People see this part first: the white cover over the drive and electronics at the nose of a driverless truck. x runs back, y from the centre line, z up from the floor.

- Steel skirt below and behind: rim through x, z (126, 312), (194, 344), (236, 850); 800 mm wide, nose bowed to 1,250 radius with its apex at x 5, corner facets at 40° to the front.
- Console behind the top: it needs an opening at least 460 wide from z 820 up. Its deck reaches z 920 and stands in the cover's top: 542 wide as far as x 169, then widening to 636 at x 209.
- Two upright lamps, 50 × 204 mm, on the corners at y ±362, z 696. Each has a cable and four M3 screws, at ±9 and ±88 mm from its middle.
- Two brackets are bonded inside the sides at x 178 to 208, z 530 to 690.

It must come off forward in one piece for service, and take knocks from hands and cartons. Stay below z 940. Yearly need: 300.

This is a large, thin shell in small numbers, so I vacuum form it from ABS with a 3.5 mm wall; an injection tool would hardly pay at 300 a year.

The mould draws along x, the way the cover comes off the truck. Sides and top therefore open toward the back by 3 degrees. Upright corners are rounded by 24 mm and the creases across the front are blended, so the sheet does not thin at sharp edges.

The nose repeats the skirt's bow and facets. The lower rim is trimmed at z 314, which leaves a 2 mm seam.

Forming leaves a closed face, and the router opens it. The console's notch starts at z 810, 488 mm wide, and widens to 548 near the top, with 28 mm corners where a crack could start. In the top itself it flares on to 644 between x 165 and 205, to clear the console's deck. Each lamp gets an 8 mm cable hole and four of 3.4. A panel in the front is recessed by 8 mm.

The part in CadQuery (millimetres):

```python
"""Front cover."""

import math
import cadquery as cq

CLEAR = {3: 3.4, 4: 4.5, 5: 5.5, 6: 6.6, 8: 9, 10: 11, 12: 13.5, 16: 16.5}  # clearance holes
FAR = (0, 1, 0)
SIDES = (-1, 1)


def both_sides(points):
    """Half an outline (u, v) and its mirror image across the u axis, counter-clockwise."""
    return [(u, -v) for u, v in points] + [(u, v) for u, v in reversed(points) if v]


def left_and_right(points):
    """Half an outline (u, v) and its mirror image across the v axis, counter-clockwise."""
    return points + [(-u, v) for u, v in reversed(points) if u]


def beside(points, gap):
    """The polyline that runs at a gap to the left of this one."""
    ways = [(cq.Vector(*b) - cq.Vector(*a)).normalized() for a, b in zip(points, points[1:])]
    lefts = [cq.Vector(-w.y, w.x) for w in [ways[0], *ways, ways[-1]]]
    return [(cq.Vector(*p) + (a + b) * (gap / (1 + a.dot(b)))).toTuple()[:2] for p, a, b in zip(points, lefts, lefts[1:])]


def span(u0, u1, v0, v1):
    """The corners of a rectangle."""
    return [(u0, v0), (u1, v0), (u1, v1), (u0, v1)]


def grid(us, vs):
    return [(u, v) for u in us for v in vs]


def tan(degrees):
    return math.tan(math.radians(degrees))


def pair(v):
    return -v, v


def outline(points):
    """A sketch of the polygon with these corners."""
    return cq.Sketch().polygon([*points, points[0]])


def rim(sketch, location):
    """The outer wire of a sketch, moved to its place."""
    return sketch.reset().val().Faces()[0].outerWire().moved(location)


HALF = 400  # half of the body's width
NOSE_R = 1250
FACET = 40
TOP_Z = 925
COVER_WALL, COVER_ROUND, COVER_BLEND = 3.5, 24, 5
COVER_DRAFT = 3  # of the sides and the top
FACET_AT, FACET_LEAN = (402, 157), 0.113
COVER_FOOT = [(300, 5, 166, HALF), (324, 5, 166, HALF), (342, 24, 148, HALF), (388, 27, 145, HALF)]
COVER_FACE = [(z, x, FACET_AT[1] - (z - FACET_AT[0]) * FACET_LEAN, HALF) for z, x in ((402, 16), (560, 36), (720, 60), (872, 92))]
COVER_CROWN = [(908, 102, 86, 375), (928, 124, 62, 358)]
COVER_EDGE = [(125, 314), (192, 346), (235, 860)]  # x, z of the trimmed edge at each side
COVER_X, FLANK_DEEP = COVER_EDGE[-1][0], 24
RECESS_Z, RECESS_HALF, RECESS_DEEP, RECESS_LEAN, RECESS_EDGE, RECESS_R = (550, 865), (154, 256), 8, 9, 16, 40
NOTCH_Z, NOTCH_HALF, NOTCH_R, NOTCH_FLARE = 810, (244, 274), 28, [(165, 274), (205, 322)]
LAMP_Y = 362
LAMP_Z = 696
LAMP_SCREWS = grid(pair(9), pair(88))


def inset_rows(rows, wall):
    """The rows of a shell's inner face: each of the three profiles is moved in by the wall, square to itself."""
    profiles = [beside([(row[i] * way, row[0]) for row in rows], -wall) for i, way in ((1, 1), (2, -1), (3, -1))]
    inner = []
    for k, row in enumerate(rows):
        z = max((p[k][1] for p in profiles), key=lambda v: abs(v - row[0]))
        near = [(p[k], p[k + 1] if k == 0 or z > p[k][1] and k + 1 < len(rows) else p[k - 1]) for p in profiles]
        apex, facet, half = (a[0] + (b[0] - a[0]) * (z - a[1]) / (b[1] - a[1]) for a, b in near)
        inner.append((z, apex, -facet, -half))
    return inner


def blended_spans():
    """The cover's rows in runs from the foot upward: a short blend of three rows takes the place of each crease."""
    rows, spans = COVER_FOOT + COVER_FACE + COVER_CROWN, [[COVER_FOOT[0]]]
    toward = lambda row, other, share: tuple(a + (b - a) * share for a, b in zip(row, other))
    for below, row, above in zip(rows, rows[1:], rows[2:]):
        if row in COVER_FACE[1:-1]:
            spans[-1].append(row)
            continue
        start, end = (toward(row, other, COVER_BLEND / abs(other[0] - row[0])) for other in (below, above))
        spans[-1].append(start)
        spans += [[start, toward(row, toward(start, end, 0.5), 0.5), end], [end]]
    spans[-1].append(rows[-1])
    return spans


def cover_side(x, half=HALF):
    """y of the cover's drafted side."""
    return half - (COVER_X - x) * tan(COVER_DRAFT)


def cover_plan(z, apex, facet, half, wall, back):
    """One level of the cover: the bowed front, two corner facets and two drafted sides."""
    c, s = math.cos(math.radians(FACET)), math.sin(math.radians(FACET))
    corner = (s * cover_side(0, half) - facet) / (c - s * tan(COVER_DRAFT))
    plan = (
        outline(both_sides([(-50, (facet - 50 * c) / s), (corner, cover_side(corner, half)), (back, cover_side(back, half))]))
        .push([(apex + NOSE_R - wall, 0)])
        .circle(NOSE_R - wall, mode="i")
        .reset()
        .vertices("not >X")
        .fillet(COVER_ROUND - wall)
    )
    return rim(plan, cq.Location((0, 0, z)))


def cover_form(wall, back, below=0):
    """The cover as a solid, less the wall, with its groove, bevelled crown and recessed panel."""
    spans = blended_spans()
    rows = sorted({row for run in spans for row in run})
    plans = {row: cover_plan(z - below * (row == rows[0]), *sizes, wall, back) for row, (z, *sizes) in zip(rows, inset_rows(rows, wall))}
    slope = cq.Plane((COVER_FACE[1][1] + wall / math.cos(math.radians(RECESS_EDGE)), 0, RECESS_Z[0]), FAR, (1, 0, -tan(RECESS_LEAN)))
    panels = []
    for deep in (-8, 22):
        shrink = deep / tan(RECESS_EDGE)
        panel = (
            outline(left_and_right([(RECESS_HALF[0] - shrink, shrink), (RECESS_HALF[1] - shrink, RECESS_Z[1] - RECESS_Z[0])]))
            .vertices("<Y")
            .fillet(RECESS_R)
        )
        panels.append(rim(panel, cq.Location(slope) * cq.Location((0, 0, deep))))
    form = cq.Workplane()
    for run in spans:
        band = cq.Solid.makeLoft([plans[row] for row in run])
        form = form.union(band)
        if COVER_FACE[1] in run:
            recess = cq.Workplane(obj=cq.Solid.makeLoft(panels, True)).cut(band.moved(cq.Location((RECESS_DEEP, 0, 0))))
            form = form.cut(recess)
    top = cq.Plane((COVER_X, 0, TOP_Z - wall), FAR, (-tan(COVER_DRAFT), 0, 1))
    form = form.cut(cq.Workplane(top).rect(1000, 1000).extrude(100))
    return form.faces(">Z").edges("not >X").fillet(2 * COVER_BLEND - wall)


def corner_lamp_place(side):
    c, s = math.cos(math.radians(FACET)), math.sin(math.radians(FACET))
    facet = FACET_AT[1] - (LAMP_Z - FACET_AT[0]) * FACET_LEAN
    return cq.Plane(((LAMP_Y * s - facet) / c, side * LAMP_Y, LAMP_Z), (s, side * c, 0), (-c, side * s, FACET_LEAN))


def notch_line():
    """Corners (y, z) of the console's notch, seen from the front."""
    return left_and_right([(NOTCH_HALF[0], NOTCH_Z), (NOTCH_HALF[1], TOP_Z - 25), (NOTCH_HALF[1], TOP_Z + 30)])


def flare_line():
    """Corners (x, y) of the notch where it widens in the cover's top."""
    (x0, y0), (x1, y1) = NOTCH_FLARE
    return [(x0 - (x1 - x0) / 4, y0 - (y1 - y0) / 4), (x1, y1), (COVER_X + 20, y1)]


def cover_flank(side):
    """A side is trimmed while the cover lies on the other one: this plane is level then, and touches the back rim at its y = COVER_X."""
    draft = math.radians(COVER_DRAFT)
    along = cq.Vector(math.cos(draft), -side * math.sin(draft), 0)
    up = cq.Vector(0, 0, side)
    return cq.Plane(cq.Vector(COVER_X, side * HALF, 0) - along * COVER_X, up, up.cross(along))


def cover_trim(side):
    """The trimmed edge on a flank, drawn on past both ends."""
    low, knee, high = (cq.Vector(side * z, x) for x, z in COVER_EDGE)
    return [p.toTuple()[:2] for p in (low + (low - knee).normalized() * 60, knee, high + (high - knee).normalized() * 25)]


cover = cover_form(0, COVER_X + 10).cut(cover_form(COVER_WALL, COVER_X + 20, 5))
cover = cover.intersect(
    cq.Workplane("XZ").polyline(span(0, COVER_X, COVER_EDGE[0][1], TOP_Z + 10)).close().extrude(HALF + 10, both=True)
)
for side in SIDES:
    edge = cover_trim(side)
    cover = cover.cut(
        cq.Workplane(cover_flank(side)).polyline([*edge, (edge[0][0], edge[-1][1])]).close().extrude(-FLANK_DEEP)
    )

notch = outline(notch_line()).vertices("not >Y").fillet(NOTCH_R).reset()
cover = cover.cut(cq.Workplane("YZ").placeSketch(notch).extrude(COVER_X + 10))

flare = outline(both_sides(flare_line())).vertices(">>X[1]").fillet(NOTCH_R).reset()
cover = cover.cut(cq.Workplane("XY", origin=(0, 0, TOP_Z - 12)).placeSketch(flare).extrude(20))

for side in SIDES:
    lamp = cq.Workplane(corner_lamp_place(side))
    cover = cover.cut(lamp.circle(4).extrude(-6))
    cover = cover.cut(lamp.pushPoints(LAMP_SCREWS).circle(CLEAR[3] / 2).extrude(-6))

result = cover
```
